Thirteen paint and air hoses pass through the middle of a robot's wrist, inside a turning gear tube. Something fixed has to keep them off it. z runs backward from the wrist centre.

- Gear tube: 60 mm bore, rear end at z = 174, up to 105 rpm either way.
- In front, a separately turning duct with a 53 mm bore ends at z = 40. The way must not be narrower than that.
- Fixed plate behind: 68 mm bore, rear face at z = 195, four M4 threads, 8 mm deep, on an 82 mm circle. A tube of 96 mm bore runs on behind that face.
- The hoses are greased, twist up to 540° each way and slide along the wall.
- Paint solvent may leak.
- Quantity: 400 a year.

Between a 60 mm turning bore and a 53 mm hose way there is room for only a thin sleeve. I make it 58.8 mm outside and 54.8 mm inside: a 2 mm wall with 0.6 mm of air round it.

It is held only at the rear, so about 145 mm stand free and the sleeve may touch the turning tube. That settles the material. PTFE rubs with little friction on steel and on hoses, and solvent doesn't attack it. But plain PTFE charges as it is rubbed, and its spark can light solvent vapour: the bore alone would be 274 cm² of insulator, where 100 cm² is the usual limit. So I make the liner of a conductive, carbon-filled PTFE, which still rubs with little friction and stands solvent. Once fitted, it must have less than 1 GΩ from its bore through the screws to the earthed plate.

A collar, 67.7 mm across and 8 mm long, centres it in the plate. A 94 mm flange, 6 mm thick, takes the four M4 screws and fits inside the tube behind. The front end stops 2 mm short of the duct, at z = 42. From the plate's rear face 153 mm of PTFE run forward, and when 40 °C warmer they outgrow the aluminium housing by 0.6 mm: a gap of 0.5 mm would close, and the sleeve would press on the turning duct. Of the 2 mm, 1.4 mm are then left. Cold or warm, the gap is too narrow for the thinnest hose, which is 4 mm. The rear mouth has a 4 mm chamfer, so that no edge cuts a twisting hose.

It is turned from tube in light cuts, as the thin wall bends under the tool.

CAD program (CadQuery, mm):

```python
"""Bore liner, of conductive, carbon-filled PTFE."""

import cadquery as cq

CLEAR = {3: 3.4, 4: 4.5, 5: 5.5, 6: 6.6, 8: 9, 10: 11, 12: 13.5, 16: 17.5, 20: 24}

MOUNT_BACK = 180
PASSAGE = 30  # radius of the gear tube's bore
BEND_LINER = (26.5, 40)
HOSE_SPIGOT = 15
LINER_FACE, LINER_T = MOUNT_BACK + HOSE_SPIGOT, 6

front = BEND_LINER[1] + 2  # warm PTFE outgrows the housing by 0.6, and must not press on the turning duct
r, pilot, rim, face, end = PASSAGE - 0.6, PASSAGE + 3.85, PASSAGE + 17, LINER_FACE, LINER_FACE + LINER_T

# Half section to revolve about z, with its chamfers
section = [
    (r - 2, front + 0.8),
    (r - 2 + 0.8, front),
    (r - 0.4, front),
    (r, front + 0.4),
    (r, face - 8),
    (pilot - 0.8, face - 8),
    (pilot, face - 8 + 0.8),
    (pilot, face),
    (rim, face),
    (rim, end - 0.5),
    (rim - 0.5, end),
    (r - 2 + 4, end),
    (r - 2, end - 4),
]

liner = (
    cq.Workplane("XZ")
    .polyline(section)
    .close()
    .revolve(360, (0, 0, 0), (0, 1, 0))
    .faces(">Z")
    .workplane(origin=(0, 0, end))
    .polarArray(41, 45, 360, 4)
    .hole(CLEAR[4], LINER_T)
)

result = liner
```
